This single-use tray holds 96 liquid samples whose faint light is read from above. Positions are from the footprint's centre, on the resting plane.

- Footprint 127.76 x 85.48 mm, ±0.25, corners R3.2; top at 14.35.
- Foot flange 2.03 to 2.79 high.
- Flat-bottomed wells, 8 x 12 at 9 mm, centred, each at least 330 µL. Film up to 121 x 79 seals them.
- Right-angled gripper fingers, tip radius 1 mm, enter all four sides at ±27 mm.
- Stacks on its own kind, bare or sealed, within 0.6 mm of centre.
- Well A1, back left, must be identifiable by touch.
- Trimming leaves a 0.9 mm stub; width over it at most 85.73.
- Spinning puts 600 N on the wells, carried at the foot.
- At most 55 g; -20 to 50 °C; water, brief ethanol.
- 500,000 a year, at €0.60 each.

Faint light calls for white walls, and €0.60 for one shot of cheap resin: polystyrene, injection moulded with straight pull.

Wells 6.9 mm wide at the mouth and 10.8 deep, tapered 1.5° to leave the pins, hold 371 µL. Their rims stand free in one plane for the film.

Seventy-seven pockets between the wells save about 15 g; without them the 47 g plate would weigh 62. The webs left between the pockets stiffen the 1.2 mm floor sheet against the 600 N, and 28 ribs carry that load to the skirt and foot.

A 1 mm recess under the flange drops over a lip on the plate below, with 0.36 mm of play a side along the length and 0.37 across the width, so 0.52 diagonally, within the 0.6 allowed. This takes a flange wall of 1.6 mm round the recess (`FLANGE_T`): one of 1.5 would leave 0.66 diagonally, 0.06 over the limit. The lip is broken at each vee notch, because the notch flanks reach the resting plane.

Three skirt corners are chamfered; A1 is not. The gate sits in a relief 1 mm deep (`RELIEF_DEPTH`), which sinks its stub 0.1 mm inside the flange's edge, so the stub adds nothing to the width. From a relief of 0.8 mm it would project 0.1 mm, and a plate at its upper limit of 85.73 would measure 85.83 over the stub, 0.1 too wide.

The part in build123d (millimetres):

```python
"""Plate."""

from math import radians, sqrt, tan
from build123d import *

LENGTH, WIDTH, CORNER_R = 127.76, 85.48, 3.2
FLANGE_H, FLANGE_EDGE_R = 2.5, 0.4
FLANGE_T, RECESS_H = 1.6, 1  # its wall round the stacking recess; keeps a stacked plate within 0.6 of centre
LEAD_IN = 0.3  # at the recess's mouth; with the round of the lip below it leads in by 0.6
FILM_L, FILM_W = 123, 81  # kept clear in the recess for a sealing film of 122 x 80 and the stack's play
RELIEF_W, RELIEF_DEPTH = 7, 1  # sinks the gate and its 0.9 stub into the rear flange, away from the walls of a nest
FOOT_GAP = 7.5  # under the gate, so that no burr reaches the resting plane
HEIGHT = 14.35  # ANSI/SLAS 2, to the rims and the lip
SKIRT_L, SKIRT_W, SKIRT_R = 124.3, 82, 1.5
CHAMFER = 7.2  # at H1, H12 and A12; the round corner marks A1
LIP_H, LIP_GAP, LIP_R = 1.1, 6.8, 0.3
DECK_Z = HEIGHT - LIP_H
WALL, INSIDE_R, COVE_R = 1.2, 0.8, 0.4  # of skirt and deck
DRAFT, FINE_DRAFT, LIP_DRAFT = 1, 0.5, 5
NOTCH_AT, NOTCH_DEPTH, NOTCH_R, NOTCH_EDGE_R = 27, 3.3, 0.75, 1.5
NOTCH_FOOT_T = 0.7  # their flanks where they stand in the stacking recess
COLUMNS, ROWS, PITCH = 12, 8, 9
FIELD_L, FIELD_W = (COLUMNS - 1) * PITCH, (ROWS - 1) * PITCH
CHIMNEY_D, MOUTH_D, RIM_BREAK = 8.3, 6.9, 0.1
WELL_DEPTH, WELL_DRAFT, FLOOR_R = 10.8, 1.5, 0.3  # 370 microlitres to the brim
FLOOR_Z = HEIGHT - WELL_DEPTH
UNDERSIDE_Z = FLOOR_Z - WALL  # one sheet forms the floors of wells and pockets
WEB_DROP = 2.5  # webs link the chimneys and end below the rims
WEB_R, WEB_FOOT_R = 0.4, 0.3  # of their hollow sides, which leave them 0.8 thick at the top and 1.5 at the foot
WEB_Z = HEIGHT - WEB_DROP
ROOT_R = CHIMNEY_D / 2 + WEB_DROP * tan(radians(FINE_DRAFT))  # a chimney's radius at the webs
OUTER_D, VALLEY_R = 8.2, 0.7
RIB_COLUMNS, RIB_ROWS, RIB_T, RIB_R = 10, 4, 0.8, 1.3
HEEL, HEEL_DRAFT, HEEL_R = 0.6, 72, 6  # at the skirt each rib sweeps down to the recess
STANDING = (Align.CENTER, Align.CENTER, Align.MIN)
WELLS = GridLocations(PITCH, PITCH, COLUMNS, ROWS).locations
NOTCHES = [
    Rot(Z=turn) * Pos(side * NOTCH_AT, -across / 2)
    for turn, across in ((0, WIDTH), (90, LENGTH), (180, WIDTH), (270, LENGTH))
    for side in (-1, 1)
]
RELIEF = Pos(Y=WIDTH / 2)


def drafted(plan, start, end, angle):
    """A plan extruded from one height to another; its walls lean in on the way, or out if the angle is negative."""
    with BuildPart() as prism:
        extrude(Pos(Z=start) * plan, end - start, dir=(0, 0, 1))
        neutral = Plane((0, 0, start), z_dir=(0, 0, end - start))
        draft(prism.faces().filter_by(Axis.Z, reverse=True), neutral, angle)
    return prism.part


def skirt_plan(inset, radius):
    """The skirt's outline with its three chamfers, set in by inset."""
    with BuildSketch() as plan:
        Rectangle(SKIRT_L, SKIRT_W)
        chamfer([v for v in plan.vertices() if v.X > 0 or v.Y < 0], CHAMFER)
        offset(amount=-inset, kind=Kind.INTERSECTION)
        fillet(plan.vertices(), radius)
    return plan.sketch


def vee(wall):
    """A notch in plan, grown by a wall behind it."""
    depth = NOTCH_DEPTH + wall * sqrt(2)
    with BuildSketch() as plan:
        Polygon((0, depth), (-2 * depth, -depth), (2 * depth, -depth), align=None)
        fillet(plan.vertices().sort_by(Axis.Y)[-1], NOTCH_R + wall)
    return plan.sketch


def notch_prisms(wall):
    """The eight vees, which lean in with the skirt."""
    prism = drafted(vee(wall), 0, HEIGHT, -DRAFT)
    return [place * prism for place in NOTCHES]


def notched(plan, height):
    """A drafted block on that plan, with the notches cut through it and their edges blended."""
    with BuildPart() as block:
        add(drafted(plan, 0, height, DRAFT))
        add(notch_prisms(0), mode=Mode.SUBTRACT)
        upright = block.edges(Select.LAST).filter_by(lambda e: abs(e.tangent_at().Z) > 0.9)
        fillet([e for e in upright if not e.is_interior], NOTCH_EDGE_R)
    return block.part


def pocket():
    """The star-shaped hollow between four chimneys; its round ends leave the webs."""
    with BuildPart() as hollow:
        for z, end_r in ((WEB_Z, WEB_R), (FLOOR_Z, WEB_FOOT_R)):
            with BuildSketch(Plane.XY.offset(z)):
                Rectangle(PITCH, PITCH)
                with GridLocations(PITCH, PITCH, 2, 2):
                    Circle(ROOT_R + (WEB_Z - z) * tan(radians(DRAFT)) + end_r, mode=Mode.SUBTRACT)
                offset(amount=end_r)
        loft(ruled=True)
    return hollow.part


def chimney():
    """The part of a well that stands free above the webs."""
    with BuildPart() as post:
        with Locations((0, 0, WEB_Z)):
            Cone(ROOT_R, CHIMNEY_D / 2, WEB_DROP, align=STANDING)
    return post.part


def bore():
    """The inside of a well, with its flat floor."""
    with BuildPart() as pin:
        with Locations((0, 0, FLOOR_Z)):
            Cone(MOUTH_D / 2 - WELL_DEPTH * tan(radians(WELL_DRAFT)), MOUTH_D / 2, WELL_DEPTH, align=STANDING)
        fillet(pin.edges().sort_by(Axis.Z)[0], FLOOR_R)
    return pin.part


def bays():
    """The hollows between skirt, well field and ribs; the ribs carry the field in a centrifuge, so every corner is round."""
    with BuildSketch() as field:
        Rectangle(FIELD_L, FIELD_W)
        with Locations(WELLS):
            Circle(OUTER_D / 2 + VALLEY_R)
        offset(amount=-VALLEY_R)
    with BuildSketch() as ribs:
        with GridLocations(PITCH, 0, RIB_COLUMNS, 1):
            Rectangle(RIB_T, WIDTH)
        with GridLocations(0, PITCH, 1, RIB_ROWS):
            Rectangle(LENGTH, RIB_T)
    with BuildSketch() as plan:
        add(skirt_plan(WALL, INSIDE_R))
        # The skirt keeps its thickness behind each notch
        with Locations(NOTCHES):
            add(vee(WALL), mode=Mode.SUBTRACT)
        fillet(plan.vertices(Select.LAST), INSIDE_R)
        add(field.sketch, mode=Mode.SUBTRACT)
        add(ribs.sketch, mode=Mode.SUBTRACT)
        for on_well, radius in ((False, INSIDE_R), (True, RIB_R)):
            fillet([v for v in plan.vertices() if ribs.sketch.is_inside(v) and field.sketch.is_inside(v) == on_well], radius)
    with BuildPart() as hollows:
        add([drafted(bay, 0, DECK_Z - WALL, DRAFT) for bay in plan.faces()])
        fillet(hollows.edges().group_by(Axis.Z)[-1], COVE_R)
    return hollows.part


def underside_room():
    """All the hollow under the plate"""
    with BuildPart() as room:
        # Stacking recess: its ceiling rests on the lip of the plate below, or on that plate's film
        with BuildSketch(mode=Mode.PRIVATE) as recess:
            RectangleRounded(LENGTH - 2 * FLANGE_T, WIDTH - 2 * FLANGE_T, CORNER_R - FLANGE_T)
        add(drafted(recess.sketch, 0, RECESS_H, DRAFT))
        fillet(room.edges().group_by(Axis.Z)[-1], LIP_R)
        add(drafted(offset(recess.sketch, LEAD_IN, mode=Mode.PRIVATE), 0, 2 * LEAD_IN, 45))
        # The notches' flanks stand in the gaps of that lip; their roots are arched to clear the film
        add(notch_prisms(NOTCH_FOOT_T), mode=Mode.SUBTRACT)
        with BuildSketch(mode=Mode.PRIVATE) as film:
            RectangleRounded(FILM_L, FILM_W, INSIDE_R)
        with BuildPart() as clearance:
            add(drafted(film.sketch, 0, RECESS_H, LIP_DRAFT))
            fillet(clearance.edges().group_by(Axis.Z)[-1], COVE_R)
        # Gap in the foot, under the gate
        with BuildSketch(mode=Mode.PRIVATE) as gap:
            Rectangle(FOOT_GAP, 3 * FLANGE_T)
        add(RELIEF * drafted(gap.sketch, 0, RECESS_H, LIP_DRAFT))
        # Clearance under the floor sheet and the ribs
        add(drafted(skirt_plan(WALL + HEEL, HEEL_R), RECESS_H, UNDERSIDE_Z, HEEL_DRAFT))
        fillet(room.edges().group_by(Axis.Z)[-1], HEEL_R)
        add(bays())
    return room.part


def upper_form():
    """The plate's outside and its wells, still solid underneath."""
    with BuildPart() as plate:
        # Flange, with the gate's relief, and skirt
        with BuildSketch(mode=Mode.PRIVATE) as footprint:
            RectangleRounded(LENGTH, WIDTH, CORNER_R)
        add(notched(footprint.sketch, FLANGE_H))
        fillet(plate.edges().group_by(Axis.Z)[-1], FLANGE_EDGE_R)
        with BuildSketch(mode=Mode.PRIVATE) as relief:
            RectangleRounded(RELIEF_W, 2 * RELIEF_DEPTH, COVE_R)
        add(RELIEF * drafted(relief.sketch, 0, FLANGE_H, -DRAFT), mode=Mode.SUBTRACT)
        add(notched(skirt_plan(0, SKIRT_R), HEIGHT))
        # Deck, sunk inside a lip that is broken at each notch
        with BuildSketch(mode=Mode.PRIVATE) as deck:
            add(skirt_plan(WALL, INSIDE_R))
            with Locations(NOTCHES):
                Rectangle(LIP_GAP, 4 * NOTCH_DEPTH)
        add(drafted(deck.sketch, HEIGHT, DECK_Z, LIP_DRAFT), mode=Mode.SUBTRACT)
        fillet(plate.edges().group_by(Axis.Z)[-1], LIP_R)
        # Within the well field the deck drops to the webs
        with BuildSketch(mode=Mode.PRIVATE) as basin:
            Rectangle(FIELD_L, FIELD_W)
        add(drafted(basin.sketch, DECK_Z, WEB_Z, DRAFT), mode=Mode.SUBTRACT)
        with GridLocations(PITCH, PITCH, COLUMNS - 1, ROWS - 1):
            add(pocket(), mode=Mode.SUBTRACT)
        # Wells; their flat rims take the sealing film
        with Locations(WELLS):
            add(chimney())
            add(bore(), mode=Mode.SUBTRACT)
        rims = plate.faces().group_by(Axis.Z)[-1].filter_by(lambda face: bool(face.inner_wires()))
        chamfer(rims.edges(), RIM_BREAK)
    return plate.part


with BuildPart() as plate:
    add(upper_form())
    add(underside_room(), mode=Mode.SUBTRACT)

result = plate.part
```
